Each end of the gas balancer on our robot's shoulder is an iron eye with a spherical roller bearing in it, and each needs a cover: two per arm, 600 a year. The cover closes the open side and also keeps the bearing's outer ring from creeping out.

From the eye's machined face as datum, the bore is Ø100 and the bearing's outer ring begins 18 mm deep. The eye is Ø135 outside, so there is at least 17 mm of iron round the bore to work with. On the bearing's inner ring sit a Ø52 washer and a screw head, which together stand 20 mm out from the bearing's face and so pass the datum by 2 mm; they swing slowly against the eye.

The side loads on the bearing are small. A fitter must get the cover off with hand tools to reach that screw, after years under paint and dust. Keep it low: the arm's conduit swings past.

A spigot of Ø99.94 fits the bore and reaches 18 mm in, so its end rests against the outer ring and holds it. The flange is Ø135, flush with the eye, and only 6 mm thick.

The inside is hollowed to Ø88 and 3 mm into the flange. That gives 21 mm from the bearing's face, 1 mm more than the washer and screw need, and leaves a 3 mm floor.

Screws through the face would add heads on the side where the conduit passes. Instead, set screws go in radially through the eye and end in a groove round the spigot, 7 mm wide with its floor at Ø95. As the groove runs all round, the cap needs no clocking. 3.5 mm of wall remains under it.

Of the flange's 6 mm, the 1.5 mm next to the eye are a step of Ø125, so the rim is 4.5 mm thick and leaves a slot in which a blade can prise off a painted-in cap. Every feature is round, so it is turned from C45.

CAD program (CadQuery, mm):

```python
"""Eye cap."""

import cadquery as cq

EDGE = 0.5
PLAY = 0.06
EYE_D = 135
EYE_Y = (-36, 42)
CAP_THICK = 6
EYE_BEARING = (45, 100, 36)
CAP_HOLLOW, CAP_NOTCH, CAP_SCREW = 3, (125, 1.5), (6, 20)  # room for the screw head on the bearing, a groove to prise it off by, its set screws

CAP_DEEP = -EYE_Y[0] - EYE_BEARING[2] / 2
CAP_GROOVE = (EYE_D - 2 * CAP_SCREW[1], (CAP_DEEP - CAP_SCREW[0] - 1) / 2, (CAP_DEEP + CAP_SCREW[0] + 1) / 2)  # diameter, from, to

flange = (
    cq.Workplane("XY", origin=(0, 0, -CAP_THICK))
    .circle(EYE_D / 2)
    .extrude(CAP_THICK - CAP_NOTCH[1])
    .edges("%CIRCLE")
    .chamfer(EDGE)
)
notch = (
    cq.Workplane("XY", origin=(0, 0, -CAP_NOTCH[1]))
    .circle(CAP_NOTCH[0] / 2)
    .extrude(CAP_NOTCH[1])
    .faces(">Z")
    .edges()
    .chamfer(EDGE)
)
spigot = (
    cq.Workplane("XY")
    .circle((EYE_BEARING[1] - PLAY) / 2)
    .extrude(CAP_DEEP)
    .faces(">Z")
    .edges()
    .chamfer(EDGE)
)
hollow = (
    cq.Workplane("XY", origin=(0, 0, -CAP_HOLLOW))
    .circle((EYE_BEARING[1] - 12) / 2)
    .extrude(CAP_HOLLOW + CAP_DEEP)
)

d, a, b = CAP_GROOVE
groove = (
    cq.Workplane("XY", origin=(0, 0, a))
    .circle((d + 12) / 2)
    .circle(d / 2)
    .extrude(b - a)
)

result = flange.union(notch).union(spigot).cut(hollow).cut(groove)
```
